This plunger carries a measuring point at one end and a transformer core at the other, inside a depth gauge.

Positions are from the gauge's foot face, with the plunger fully out.

- Guide: bore 4 H7 from 15 to 50 mm, run without oil. Sideways play about 0.01 mm.
- Point holder: M2.5 x 0.45, 5 mm long, seated at 8 mm. It is tightened by finger, 0.15 N m, and the plunger must not turn.
- A fixed pin, 1.5 mm across, crosses the axis at 47.5 mm and limits travel to 1.3 mm inward.
- Core: 8 mm long, bore 2.1 mm, from 51.1 mm. A spring follower with a 2.05 mm bore, 3 mm deep, sits against it. Both are 3.7 mm across.
- The core's end lies in a magnetic field that the plunger must not disturb.
- The plunger draws out through the guide for cleaning.
- Spring load up to 1.5 N, in dust.
- 3,000 a year.

Stainless 303 suits both ends of the job: it resists rust in a dry guide and is practically non-magnetic inside the coil. The rod is turned, slotted, then ground to 3.99 mm, and runs in 29 mm of guide. A 4 H7 bore measures 4.000 to 4.012 mm, so the play is 0.010 to 0.022 mm: in the widest bores, about twice what is asked. Before it is made, the rod needs a second size, 3.996 mm, for bores over 4.006 mm; the play then stays within 0.010 to 0.016 mm.

The slot is 2.8 mm long and 1.6 mm wide. With a 1.5 mm pin that leaves 1.3 mm of travel, and the slot's sides hold the rod while a point is tightened. It is cut in a waist of 3.7 mm, so its edges never touch the guide.

Beyond the waist a 2 mm end takes the core against a shoulder and reaches 2.4 mm into the follower. Nothing on the rod is larger than 3.99 mm, or 3.996 mm in bores over 4.006 mm, and core and follower are 3.7 mm, so with the pin out it draws out through the guide. The M2.5 hole is tapped 6 mm deep for a 5 mm thread and drilled to 7.2 mm for the tap's lead.

The model, in FreeCAD:

```python
"""Rod. Its waist keeps the slot's edges off the guide. With the stop pin out, it draws toward the foot for cleaning."""

import FreeCAD as App
import Part
from FreeCAD import Vector

EDGE = 0.3
PROUD = 1
TRAVEL = 1.3
COIL_Y = 50
PIN_Y = 47.5
PIN_D = 1.5
PIN_HOLE = 1.6
ROD_Y, ROD_D, WAIST_Y, ROD_END_D, ROD_END, ROD_DRILL, ROD_TAP = 8, 3.99, 44, 2, 61.5, 7.2, 6
TIP_THREAD = 2.5
TIP_PITCH = 0.45
CHEEK = 0.8
CHAMBER = 3
WINDING_Y = [COIL_Y + CHEEK + k * (CHEEK + CHAMBER) for k in range(3)]
CORE_D = 3.7
CORE_L = 8
CORE_Y = WINDING_Y[1] + (CHAMBER - CORE_L) / 2 - PROUD  # the pick-ups balance when the point is flush


def disc(d, z0, z1):
    """A round length on the axis of the piece that is being built."""
    return Part.makeCylinder(d / 2, z1 - z0, Vector(0, 0, z0))


def rims(part, d, *heights):
    """The round edges of diameter d at these heights."""
    return [e for e in part.Edges
            if isinstance(e.Curve, Part.Circle) and abs(e.Curve.Radius - d / 2) < 1e-3
            and any(abs(e.Curve.Center.z - z) < 1e-3 for z in heights)]


def slot(length, width, z, depth):
    """An upright slot through the axis, centred at height z, cut to depth on each side."""
    r = width / 2
    z0, z1 = z - length / 2 + r, z + length / 2 - r
    a, b = Vector(-r, -depth, z0), Vector(r, -depth, z0)
    c, d = Vector(r, -depth, z1), Vector(-r, -depth, z1)
    outline = Part.Wire([
        Part.Arc(a, Vector(0, -depth, z0 - r), b).toShape(),
        Part.LineSegment(b, c).toShape(),
        Part.Arc(c, Vector(0, -depth, z1 + r), d).toShape(),
        Part.LineSegment(d, a).toShape(),
    ])
    return Part.Face(outline).extrude(Vector(0, 2 * depth, 0))


rod = disc(ROD_D, ROD_Y, WAIST_Y).multiFuse([
    disc(CORE_D, WAIST_Y, CORE_Y),
    disc(ROD_END_D, CORE_Y, ROD_END),
]).removeSplitter()
rod = rod.makeChamfer(EDGE / 2, rims(rod, ROD_D, ROD_Y) + rims(rod, CORE_D, CORE_Y) + rims(rod, ROD_END_D, ROD_END))
rod = rod.makeChamfer(EDGE / 3, rims(rod, ROD_D, WAIST_Y))
rod = rod.cut(disc(TIP_THREAD - TIP_PITCH, ROD_Y, ROD_Y + ROD_DRILL))
rod = rod.cut(disc(TIP_THREAD, ROD_Y, ROD_Y + ROD_TAP))
rod = rod.cut(slot(PIN_D + TRAVEL, PIN_HOLE, PIN_Y - TRAVEL / 2, ROD_D))

result = rod
Part.show(result)
```
